- Removable front of an electrical cabinet, taken off for service by one person.
- The cabinet's front is 570 mm wide and 430 mm high. From its centre, M5 nuts sit at 243 mm to each side and 197 mm up and down.
- A foam seal, 8 mm thick when free, lies on the front's rim. It works at 5 mm, set by spacers at the four screws.
- An earth lead from inside ends at an M5 stud, 170 mm left of centre, seen from the front, and 120 mm below it.
- Damp, dusty hall with some splashing. No load but the seal's push and handling.
- Yearly quantity: 40.

Only four screws hold a large front, so the sheet must be stiff enough to press the foam between them. I fold 1.5 mm DC01 into a shallow tray: the 16 mm skirt on all four sides stiffens the edges and sheds water past the seal.

The tray measures 575 x 435 mm outside. That leaves 1 mm between skirt and cabinet all round, for the coat and bending tolerance. With the foam at 5 mm, the skirt overlaps the cabinet's sides by 16 − 1.5 − 5 = 9.5 mm.

The corners are relieved so that the four sides fold without touching, and need no welding. Four 5.5 mm holes take the screws. A 5 mm hole takes a pressed earth stud, so the cover stays earthed when it is off its screws.

The model, in build123d:

```python
"""Cabinet cover."""

from functools import cache
from build123d import *

UP = (0, 0, 1)
CLEAR = {3: 3.4, 4: 4.5, 5: 5.5, 6: 6.6, 8: 9, 10: 11}
CABINET_W = 570
CABINET_H, SHEET, BEND_R = 430, 1.5, 2
SKIRT = 16
SKIRT_GAP = 1
CABINET_SCREWS = [(y, z) for y in (-243, 243) for z in (18 - CABINET_H / 2, CABINET_H / 2 - 18)]
EARTH_STUD_Y = -170
COVER_STUD_Z = -120


def at(origin, z=UP, x=None):
    return Location(Plane(origin, x_dir=x, z_dir=z))


def holes(mouths, way, d, depth):
    """way points out of the face."""
    with Locations(*[at(p, way) for p in mouths]):
        Cylinder(d / 2, depth, align=(Align.CENTER, Align.CENTER, Align.MAX), mode=Mode.SUBTRACT)


def on(points, z):
    return [(x, y, z) for x, y in points]


def bent(plane, corners, t, r, length):
    """Sheet folded at right angles. corners follow its outside, turning left; it reaches length / 2 to each side of the plane."""
    outer = [Vector(c) for c in corners]
    normals = [Vector(0, 0, t).cross((b - a).normalized()) for a, b in zip(outer, outer[1:])]
    inner = [outer[0] + normals[0], *(c + m + n for c, m, n in zip(outer[1:], normals, normals[1:])), outer[-1] + normals[-1]]
    with BuildSketch(plane, mode=Mode.PRIVATE) as s:
        Polygon(outer + inner[::-1], align=None)
        for side, radius in ((outer, r + t), (inner, r)):
            fillet([s.vertices().sort_by_distance(c)[0] for c in side[1:-1]], radius)
    extrude(s.sketch, length / 2, both=True)


def tray(w, h, depth, t=SHEET):
    """A face on z = 0 with four sides folded up, relieved at the corners."""
    corner = 2 * (t + BEND_R + 0.5)
    bent(Plane.XZ, [(-w / 2, depth), (-w / 2, 0), (w / 2, 0), (w / 2, depth)], t, BEND_R, h - corner)
    bent(Plane.YZ, [(-h / 2, depth), (-h / 2, 0), (h / 2, 0), (h / 2, depth)], t, BEND_R, w - corner)


@cache
def make_cabinet_cover():
    """The origin is the centre of the front's outside; seen from the front, x runs right and y runs down."""
    grow = 2 * (SKIRT_GAP + SHEET)
    with BuildPart() as p:
        tray(CABINET_W + grow, CABINET_H + grow, SKIRT)
        holes(on(CABINET_SCREWS, SHEET), UP, CLEAR[5], SHEET)
        holes([(EARTH_STUD_Y, -COVER_STUD_Z, SHEET)], UP, 5, SHEET)
    return p.part


result = make_cabinet_cover()
```
